- First reduction in a toy robot's gearbox. It takes the drive from a level motor to an upright shaft. Heights are from the fixed face that the gear rests on.
- Input: a nylon pinion with 9 teeth of module 0.5, 5.85 mm across. Its axis is level at 4.45 mm, and it lies 6.5 to 11 mm from the shaft's axis. It runs at 8,000 rpm with 0.8 N mm; about 2,250 rpm is wanted here.
- Output: a wheel with 34 teeth of module 0.5, shifted by −0.1 module, 8.15 to 11.15 mm high, on a shaft 11.1 mm away. Reduction 3.4 to 1.
- That second shaft is 2 mm thick, and carries an 8.5 mm pinion from 3.65 mm up.
- Own shaft: 2 mm steel, knurled, turning with the gear.
- A fixed face above lies at 11.75 mm.
- Greased; 100,000 a year.

A bevel pair would turn the corner too, but both its gears must be set along their axes. With a crown wheel only the crown's height matters, and the resting face sets that. The motor's pinion may shift along its shaft.

8,000 to 2,250 rpm asks for 32 crown teeth. They are 1.3 mm wide, from 8 mm radius outward. The plate under them ends at 9.4 mm and passes the second shaft by 0.7 mm. The teeth end 1.2 mm below that shaft's pinion.

The output needs 10 teeth, shifted by 0.3 module to suit the centre distance. Crown and pinion are one acetal moulding, so no joint between them can slip. The load is light: 0.8 × 32/9 = 2.8 N mm, or 1.1 N on a pinion tooth.

A hub of about 6.2 mm joins the two and clears the motor's pinion. The bore is 1.94 mm for a press fit on the knurl. The top leaves 0.3 mm of play, so scatter in the mouldings does not clamp the gear.

CAD program (CadQuery, mm):

```python
"""First gear. Crown and pinion in one, from the root of the crown's teeth."""

import math
import cadquery as cq


class Gear:
    def __init__(self, module, teeth, shift, trim=0):  # shift, and trim of the tips, in modules
        self.module, self.teeth, self.shift, self.trim = module, teeth, shift, trim


DRAFT = 1.0
PRESS_D = 1.94
MOTOR_PINION, FIRST_CROWN = Gear(0.5, 9, 0.45, 0.1), 32
FIRST_PINION = Gear(0.5, 10, 0.3, 0.2)
PRESSURE_ANGLE = 20
BACKLASH = 0.04
MOTOR_Z = 39.4
GEAR_W = 3
UPPER_MESH_Z = 43.1


def slope(degrees):
    return math.tan(math.radians(degrees))


def turned(points):
    """A polygon of radii and heights, revolved."""
    return cq.Workplane("XZ").polyline(points).close().revolve(360, (0, 0, 0), (0, 1, 0))


def bore(d, low, high):
    """A shaft's hole, with a lead-in at each end."""
    return turned([(0, low), (d / 2 + 0.3, low), (d / 2, low + 0.3), (d / 2, high - 0.3), (d / 2 + 0.3, high), (0, high)])


def involute(angle):
    return math.tan(angle) - angle


def pitch_r(gear):
    return gear.module * gear.teeth / 2


def tip_r(gear):
    return pitch_r(gear) + gear.module * (1 + gear.shift - gear.trim)


def root_r(gear):
    return pitch_r(gear) - gear.module * (1.25 - gear.shift)


def half_tooth(gear, r):
    """Half the angle that a tooth takes up at radius r."""
    alpha = math.radians(PRESSURE_ANGLE)
    thick = gear.module * (math.pi / 2 + 2 * gear.shift * math.tan(alpha)) - BACKLASH
    return thick / (2 * pitch_r(gear)) + involute(alpha) - involute(math.acos(min(pitch_r(gear) * math.cos(alpha) / r, 1)))


def polar(r, angle):
    return r * math.cos(angle), r * math.sin(angle)


def teeth(gear, z):
    """A spur gear's outline at height z, with a tooth on +X."""
    root, tip, pitch = root_r(gear), tip_r(gear), 2 * math.pi / gear.teeth
    base = pitch_r(gear) * math.cos(math.radians(PRESSURE_ANGLE))
    outline = cq.Workplane("XY", origin=(0, 0, z))
    for k in range(gear.teeth):
        rise, fall = (
            [polar(r, k * pitch + side * half_tooth(gear, r)) for r in (root, base, (base + tip) / 2, tip)]
            for side in (-1, 1)
        )
        outline = outline.lineTo(*rise[0]) if k else outline.moveTo(*rise[0])
        outline = (
            outline.lineTo(*rise[1])
            .threePointArc(rise[2], rise[3])
            .lineTo(*fall[3])
            .threePointArc(fall[2], fall[1])
            .lineTo(*fall[0])
        )
    return outline.close()


CROWN_T, CROWN_BAND, CROWN_PLAY, CROWN_TIP = 1.4, (0, 0.65, 1.3), 0.16, 0.24  # the band of the teeth runs outward from the pitch circle


def crown_teeth(count, pinion):
    """The teeth of a crown wheel, up from z = 0, for a pinion whose axis lies crown_gap() above that; a gap lies on +X."""
    full = crown_gap(pinion) - pitch_r(pinion) + (1 - pinion.shift) * pinion.module

    def section(r):
        rolling, pitch = r * pinion.teeth / count, 2 * math.pi * r / count
        flank = math.tan(math.acos(pitch_r(pinion) * math.cos(math.radians(PRESSURE_ANGLE)) / rolling))
        root = (pitch - 2 * rolling * half_tooth(pinion, rolling) - CROWN_PLAY) / 2 + (crown_gap(pinion) - rolling) * flank
        high = min(full, (root - CROWN_TIP / 2) / flank)  # lower at the rim, where the tooth would come to a point
        return cq.Wire.makePolygon(
            [cq.Vector(r, -root, 0), cq.Vector(r, root, 0), cq.Vector(r, root - high * flank, high), cq.Vector(r, high * flank - root, high)],
            close=True,
        )

    tooth = cq.Solid.makeLoft([section(count * pinion.module / 2 + out) for out in CROWN_BAND], True)
    return cq.Workplane("XY").newObject(
        [tooth.rotate(cq.Vector(0, 0, 0), cq.Vector(0, 0, 1), 360 * (k + 0.5) / count) for k in range(count)]
    )


def crown_gap(pinion):
    return tip_r(pinion) + 0.12


def crown_r(count, pinion):
    return count * pinion.module / 2 + CROWN_BAND[-1] + 0.1


CROWN_Z = MOTOR_Z - crown_gap(MOTOR_PINION)
FIRST_GEAR_TOP = UPPER_MESH_Z + GEAR_W + 0.3

low, top = UPPER_MESH_Z - CROWN_Z - 0.8, FIRST_GEAR_TOP - CROWN_Z
rim_r = crown_r(FIRST_CROWN, MOTOR_PINION)
neck_r = tip_r(FIRST_PINION) + 0.05

# the crown's disc and the drafted neck that carries the pinion
gear = turned([
    (0, -CROWN_T),
    (rim_r, -CROWN_T),
    (rim_r, 0),
    (neck_r + low * slope(DRAFT), 0),
    (neck_r, low),
    (0, low),
])
gear = gear.union(crown_teeth(FIRST_CROWN, MOTOR_PINION))
gear = gear.union(teeth(FIRST_PINION, low).extrude(top - low))
gear = gear.cut(bore(PRESS_D, -CROWN_T, top))

result = gear
```
